A drive tray has to be earthed to the chassis above it, all along its top front edge, as it slides in.

The tray's front is a steel shield. Measure from its rear face, its top face and the tray's centreline:
- The top flange is 0.8 mm thick and reaches 16.8 mm forward of the rear face. The plastic bezel is later slid in under it from the front, 0.2 mm below.
- Three pegs stand 0.45 mm out of the rear face, 4.4 mm below the top, at 33 mm left and 4.75 and 29.75 mm right. They are 1.8 mm in diameter and can be peened.
- The flange is free from 53 mm left to 42 mm right; beyond that a hinge moves.
- The chassis ceiling is 0.7 mm above the top face.
- Contacts no more than 10 mm apart, each springing on its own.
- The tray slides in and out many times, and no contact may lift or snag.

Make 200,000 a year.

Each contact must bridge 0.7 mm and still press, so I make arches that stand 1.7 mm above the flange and are pushed down by 1 mm. Over a span of about 15.5 mm, held at both ends, a 0.1 mm strip then sees up to 12 x 190,000 x 0.1 x 1 / 15.5² = 950 MPa, so I order 301 stainless spring steel in a hard temper with a yield strength of at least 1,100 MPa.

Eleven arches at 8.25 mm pitch, parted by 0.6 mm slits, give separate contacts over 90 mm. The strip folds down behind the shield, where three tabs with 1.9 mm holes go over the pegs, which are then peened flat.

The front tips stay free to slide, because an arch grows longer as it flattens. Tips that ended on top of the flange, or hooks that stopped level with its underside, would have nothing to hold them down and could lift. So all eleven reach round the edge and turn in under the flange by 1 mm, flat against it, which leaves 0.1 mm to the bezel. About 0.3 mm of the 1 mm slides out as an arch flattens, and 0.7 mm still holds. Tips held so can no longer tilt as the arches are pressed, hence the 12 in the sum above; with tips free to tilt it would be 6. The strip goes on front edge first.

A progressive die pierces and bends the strip, with the bends across the rolling direction and overbent for springback.

CAD program (FreeCAD, mm):

```python
"""Top finger strip. x runs right from the tray's centreline, y to the rear, z up.

The shield's rear face lies at y = 12 and its top face at z = 27.8.
"""

import FreeCAD as App
import Part
from FreeCAD import Vector

DRIVE_BASE = 1.7
T = 0.8  # sheet thickness
HEIGHT = DRIVE_BASE + 26.1  # the shield stands as high as the tallest drive
WALL_Y = 11.2  # front face of the shield's wall
BACK_Y = WALL_Y + T
SHIELD_FRONT = -4.8
PEG_HOLE = 1.9
TOP_PEG_X = (-33, 4.75, 29.75)
TOP_PEG_Z = 23.4
TAB_W = 3.4
FOIL = 0.1
FOIL_R = 0.3  # two of these bends take each hook round the flange's edge
CREST_R = 5
SLIT = 0.6
TOP_X, TOP_COUNT, TOP_PITCH, TOP_ROOT, TOP_FOOT, TOP_SKIRT = -51, 11, 8.25, 7.5, -3.5, 3
TOP_LIP = 1  # how far the hooks turn in under the flange
TOP_CREST = (3.5, HEIGHT + 1.8)


def folded(x, length, points, t, radii):
    """A folded strip, from the corners of its middle line and the inside radii."""
    normal = Vector(1, 0, 0)
    edges = []
    corners = []
    # up the left side of the middle line, then back along the other side
    for side, bends in ((points, radii), (points[::-1], radii[::-1])):
        line = [Vector(x, *p) for p in side]
        d = (line[1] - line[0]).normalize()
        start = line[0] + normal.cross(d) * (t / 2)
        if corners:
            edges.append(Part.LineSegment(corners[-1], start).toShape())
        corners.append(start)
        last = start

        for a, p, b, radius in zip(line, line[1:], line[2:], bends):
            u, v = (a - p).normalize(), (b - p).normalize()
            w = (u + v).normalize()
            cos = u.dot(w)
            sin = (1 - cos**2) ** 0.5
            middle_r = radius + t / 2
            center = p + w * (middle_r / sin)
            r = radius if v.cross(u).x > 0 else radius + t
            previous = last
            first, last = [
                center + (p + leg * (middle_r * cos / sin) - center).normalize() * r for leg in (u, v)
            ]
            mid = center - w * r
            edges.append(Part.LineSegment(previous, first).toShape())
            edges.append(Part.Arc(first, mid, last).toShape())

        d = (line[-1] - line[-2]).normalize()
        end = line[-1] + normal.cross(d) * (t / 2)
        edges.append(Part.LineSegment(last, end).toShape())
        corners.append(end)
    edges.append(Part.LineSegment(corners[-1], corners[0]).toShape())
    return Part.Face(Part.Wire(edges)).extrude(normal * length)


y, z, hook, skirt = BACK_Y + FOIL / 2, HEIGHT + FOIL / 2, SHIELD_FRONT - 0.4, HEIGHT - TOP_SKIRT
under, tip = HEIGHT - T - FOIL / 2, SHIELD_FRONT + TOP_LIP  # flat against the flange's underside
path = [(y, skirt), (y, z), TOP_CREST, (TOP_FOOT, z), (hook, z), (hook, under), (tip, under)]
strip = folded(
    TOP_X,
    TOP_COUNT * TOP_PITCH - SLIT,
    path,
    FOIL,
    [1, CREST_R, 1, FOIL_R, FOIL_R],
)


def cutter(x_centers, width, y0, y1):
    """Upright blocks that cut the strip from halfway up its skirt."""
    return [
        Part.makeBox(width, y1 - y0, HEIGHT, Vector(x - width / 2, y0, HEIGHT - TOP_SKIRT / 2))
        for x in x_centers
    ]


slits = [TOP_X + i * TOP_PITCH - SLIT / 2 for i in range(1, TOP_COUNT)]
strip = strip.cut(cutter(slits, SLIT, hook - 1, TOP_ROOT))
strip = strip.cut(cutter(slits, SLIT, WALL_Y - 0.4, BACK_Y + 1))  # nick through the rear bend

# tabs for the shield's pegs
low = TOP_PEG_Z - TAB_W / 2
tabs = []
for x in TOP_PEG_X:
    tab = Part.makeBox(TAB_W, FOIL, skirt - low, Vector(x - TAB_W / 2, BACK_Y, low))
    bottom = [
        e for e in tab.Edges if e.BoundBox.ZMax < low + 0.01 and e.BoundBox.YLength > FOIL / 2
    ]
    tab = tab.makeFillet(1, bottom)
    hole = Part.makeCylinder(PEG_HOLE / 2, FOIL, Vector(x, BACK_Y, TOP_PEG_Z), Vector(0, 1, 0))
    tabs.append(tab.cut(hole))

result = strip.multiFuse(tabs).removeSplitter()
Part.show(result)
```
